This piece turns one guide vane of a water turbine. A lever drives it through a breakable pin.

Datum: the vane's axis, z = 0 at the lever's underside, y toward the pin.

- Stem: 28 mm, z 0 to 40, with a key 8 × 7 × 36 mm standing 3 mm proud on the +y side. A 44 mm cap clamps down from above.
- Lever: z 0 to 20, with a 44 mm bore. It must be carried here and turn freely. A fixed boss, 60 mm across, ends 0.5 mm below it.
- Pin: at y = 55, 12 mm thick above z = 20, with an 11 mm groove round z = 30 by which it must be kept.
- Fixed post: 28 mm, z 0 to 40, at radius 50. At mid-travel it stands 133.4° anticlockwise from +y.

The vane swings 16.4° each way. Once the pin has broken, the post must stop it 4° further on. Torque is 100 N m, and 450 N m when the pin breaks. It's damp there. Make 360 a year.

Three jobs meet here: carrying the lever, taking the pin's force and stopping a loose vane. I mill the arm from a 45 mm S355 plate blank, which leaves about 2.5 mm to face off each side.

The upper 20 mm is the arm. Below it a spigot of 43.94 mm is left standing, on which the lever turns with 0.06 mm of play. The lever can therefore drive the arm only through the pin. The boss below keeps it on the spigot.

Left dry, that 0.06 mm would let in the damp. The lever could rust fast to the spigot, and a broken pin would then not free the vane. So I have the arm painted, all but its fits and the face that lies against the lever. Spigot and face are packed with water-resistant grease when the lever goes on and at every overhaul. The lever must therefore come off the spigot each time.

Two horns, 16 mm wide, straddle the post. Their inner faces allow 20.4° each way, which is the 16.4° of travel plus 4°. Inside corners have a 4 mm radius.

The pin's hole is 12 mm in a tip of 14 mm radius. An M5 set screw from the tip's end enters the groove.

The key is the weak place. Its side carries about 85 MPa at 100 N m, but about 380 MPa at 450 N m, which is above yield. Key and keyway must be inspected after every jam.

CAD program (OpenSCAD, mm):

```openscad
// Vane arm.

$fn = 96;

SLIP = 0.06;
VANE_R = 280;
LEVER_SEAT_D = 28;
LEVER_T = 40;
LEVER_L = 105;
LEVER_SHUT = 18;
ARM_T = 20;
ARM_SPIGOT_D = 44;
SHEAR_R = 55;
SHEAR_PIN_D = [10, 12];
// a set screw in the arm's tip keeps the pin, by a groove behind its head
SHEAR_SCREW = [5, 8];
SHEAR_GROOVE = [11, 6];
STOP_D = 28;
STOP_ANGLE = 135;
STOP_SPARE = 4;
HORN_R = 60;
HORN_W = 16;
LINK_L = 110;
RING_PIN_R = 378;
ARM_R = 640;
SERVO_CLOSED = 321;
SERVO_STROKE = 100;
SERVO_FOOT = [ARM_R, -(SERVO_CLOSED + SERVO_STROKE / 2)];
LEVER_KEY = [8, 7, 36, 4];
SIDES = [-1, 1];
eps = 0.01;

function polar(r, angle) = [r * cos(angle), r * sin(angle)];

function keyway_top(key, d) = d / 2 - key[3] + key[1] + 0.4;

// The point ra from a and rb from b, to the left of the way from a to b.
function meet(a, ra, b, rb) =
    let (
        gap = norm(b - a),
        way = (b - a) / gap,
        along = (ra * ra - rb * rb + gap * gap) / (2 * gap)
    )
    a + way * along + [-way[1], way[0]] * sqrt(ra * ra - along * along);

function bearing_of(way) = atan2(way[1], way[0]);

function arm_end(out) = meet([0, 0], ARM_R, SERVO_FOOT, SERVO_CLOSED + out);

PIVOT = [VANE_R, 0];
RING_PIN_ANGLE = bearing_of(meet([0, 0], RING_PIN_R, PIVOT + polar(LEVER_L, LEVER_SHUT), LINK_L))
    - bearing_of(arm_end(SERVO_STROKE));

// Angle of the lever when the servomotor that moves all the vanes has its rod so far out.
function lever_angle(out) =
    let (
        turn = bearing_of(arm_end(out)),
        pin = polar(RING_PIN_R, RING_PIN_ANGLE + turn),
        knee = meet(pin, LINK_L, PIVOT, LEVER_L)
    )
    bearing_of(knee - PIVOT);

LEVER_OPEN = lever_angle(0);

free = LEVER_SHUT - LEVER_OPEN + 2 * STOP_SPARE;
fork = 90 + STOP_ANGLE - (LEVER_SHUT + LEVER_OPEN) / 2;

module centred(w, h, r) {
    offset(r = r)
        square([w - 2 * r, h - 2 * r], center = true);
}

// The outline round two eyes of these radii; the second lies along +y.
module crank(hub, tip, length) {
    hull() {
        circle(r = hub);
        translate([0, length]) circle(r = tip);
    }
}

module arm_outline() {
    offset(r = -4) offset(r = 4) {
        crank(32, 14, SHEAR_R);
        for (side = SIDES)
            rotate(fork + side * free / 2)
                translate([HORN_R / 2, side * (STOP_D + HORN_W) / 2])
                    centred(HORN_R, HORN_W, 4);
    }
}

module keyway(key, d, z0, z1) {
    translate([-key[0] / 2, 0, z0 - eps])
        cube([key[0], keyway_top(key, d), z1 - z0 + 2 * eps]);
}

module arm() {
    difference() {
        union() {
            translate([0, 0, LEVER_T - ARM_T])
                linear_extrude(height = ARM_T) arm_outline();
            // spigot for the lever: not painted, but packed with water-resistant grease
            cylinder(d = ARM_SPIGOT_D - SLIP, h = LEVER_T - ARM_T + eps);
        }

        // bore for the stem
        translate([0, 0, -eps])
            cylinder(d = LEVER_SEAT_D, h = LEVER_T + 2 * eps);

        // shear pin
        translate([0, SHEAR_R, LEVER_T - ARM_T - eps])
            cylinder(d = SHEAR_PIN_D[1], h = ARM_T + 2 * eps);

        // set screw, in from the tip
        translate([0, SHEAR_R + SHEAR_GROOVE[0] / 2 + SHEAR_SCREW[1] + 1, LEVER_T - ARM_T / 2])
            rotate([90, 0, 0])
                cylinder(d = SHEAR_SCREW[0], h = SHEAR_SCREW[1] + 2);

        keyway(LEVER_KEY, LEVER_SEAT_D, 0, LEVER_T);
    }
}

arm();
```
